When a press brake's clamp is opened, small pins must keep a 10 kg punch from dropping on the operator's hands. Each pin sits in a 5 mm hole, 11 mm deep, in the face of a 20 mm thick steel tang, and stands 5 mm out into a groove in the clamp, along which it slides as the tool is pushed in from the end. Assume that one pin may have to hold the whole 100 N, and plan for 400 pins a year.

Nothing may work loose in a part that guards fingers, so the pin is a press fit: 5.02 mm in a 5 mm hole, over 10 mm, two diameters. The hole's last millimetre stays free below it, and a 0.5 mm chamfer starts the pin straight.

Strength is no issue. With 100 N at the very tip the bending stress is 100 × 5/12.4 = 40 N/mm². Wear in the groove matters more, so the pin is turned from C45 rod, hardened, and ground to its press size. The outer end is a full hemisphere, which leaves no corner to catch as the tool slides along the clamp.

CAD program (build123d, mm):

```python
"""Safety pin."""

from build123d import *

EDGE = 0.5
PIN_D = 5
PIN_OUT = 5
PIN_IN, PIN_OVER = 10, 0.02  # pressed in
ON_BASE = (Align.CENTER, Align.CENTER, Align.MIN)

with BuildPart() as pin:
    with Locations((0, 0, -PIN_IN)):
        Cylinder((PIN_D + PIN_OVER) / 2, PIN_IN + PIN_OUT - (PIN_D + PIN_OVER) / 2, align=ON_BASE)
    chamfer(pin.edges().sort_by(Axis.Z)[0], EDGE)
    with Locations(pin.faces().sort_by(Axis.Z)[-1]):
        Sphere((PIN_D + PIN_OVER) / 2)

result = pin.part
```
